A tool with a crate stack turns by hand under a lift. We need the housing that turns with it, around a fixed spindle; 20 a year.

Heights are from its base. The base sits on a cap with a spigot 54.9 mm across and 4 mm high, and eight M6 threads, 12 mm deep, on an 80 mm circle. Within the spigot the cap is recessed, 48 mm across and to 14 mm below the base, for the nut on the spindle's end. Inside go two taper roller bearings, 30 x 55 x 17 mm, and at the top a shaft seal, 40 x 62 x 7 mm. The spindle's flange passes over it at 111 mm. A hardened pin, 12 x 60 mm, must stand out sideways at 88 mm, to meet a sleeved peg whose centre is 86 mm from the axis. The sleeve is 18 mm across.

The housing carries 1.65 kN downward and a tipping moment of 240 N m, or about 1.1 kN m in a jolt. At the stop the pin takes 580 N. The air is damp, and cleaner may splash.

The tipping moment rules, so the bearings go as far apart as the height allows. The housing is 105 mm high, 6 mm under the flange. The shoulders for the outer rings lie at 20 and 78 mm. The rings sit outside them, and their lines of force meet the axis about 13 mm beyond each shoulder, so the lever is about 84 mm. Over that, 1.1 kN m makes 13 kN a bearing, or about 18 MPa on an aluminium seat.

It is turned from bar, 100 mm across, from both ends, and black anodised against damp. The lower 55 mm seat runs out to the base, so it also centres the housing on the spigot. The seal has its own seat at the top.

Eight M6 x 60 screws go in from above. Counterbores 55 mm deep leave 50 mm under the heads and 10 mm for the threads.

The stop pin sits 19 mm deep in a radial hole, which leaves 3.5 mm to the bearing seat. At 580 N the hole's edge bears about 40 MPa. A set screw from above holds the pin.

The model, in CadQuery:

```python
"""Swivel housing."""

import cadquery as cq

SWIVEL_D = 100
SWIVEL_H = 105
SWIVEL_CIRCLE, SWIVEL_SCREWS, SWIVEL_COUNTERBORE = 40, 8, 55
TAPER_OD = 55
SEAT_LOW, SEAT_HIGH, SWIVEL_WAIST, CUP_FIT = 20, 78, 48, 0.03  # the spindle's nut stands 8 out of the housing, for a hook spanner
SEAL_OD = 62
SEAL_W = 7
LUG_Z = 88
LUG_D = 12
LUG_SEAT = 19
LUG_SCREW_R = 40
CLEARANCE = {3: 3.4, 4: 4.5, 5: 5.5, 6: 6.6, 8: 9, 10: 11, 12: 13.5, 16: 17.5}
CAP_HEAD = {4: 7, 5: 8.5, 6: 10, 8: 13, 10: 16, 12: 18}


def turned(profile):
    """Revolves an outline of (radius, z) about z."""
    return cq.Workplane("XZ").polyline(profile).close().revolve(360, (0, 0), (0, 1))


r, seat, seal, waist, floor = SWIVEL_D / 2, (TAPER_OD - CUP_FIT) / 2, SEAL_OD / 2, SWIVEL_WAIST / 2, SWIVEL_H - SEAL_W
top = cq.Workplane("XY", origin=(0, 0, SWIVEL_H))
side = cq.Workplane("YZ", origin=(-r, 0, LUG_Z))

housing = turned([(seat + 1, 0), (r - 1, 0), (r, 1), (r, SWIVEL_H - 3), (r - 3, SWIVEL_H), (seal + 0.5, SWIVEL_H), (seal, SWIVEL_H - 0.5), (seal, floor), (seat + 0.5, floor), (seat, floor - 0.5),
                  (seat, SEAT_HIGH), (waist, SEAT_HIGH), (waist, SEAT_LOW), (seat, SEAT_LOW), (seat, 1)])
housing = (
    housing.copyWorkplane(top)
    .polarArray(SWIVEL_CIRCLE, 180 / SWIVEL_SCREWS, 360, SWIVEL_SCREWS)
    .cboreHole(CLEARANCE[6], CAP_HEAD[6] + 1, SWIVEL_COUNTERBORE)
)
housing = housing.cut(side.circle(LUG_D / 2).extrude(LUG_SEAT))
housing = housing.cut(top.center(-LUG_SCREW_R, 0).circle(6 / 2).extrude(LUG_Z - SWIVEL_H))  # for the lug's set screw

result = housing
```
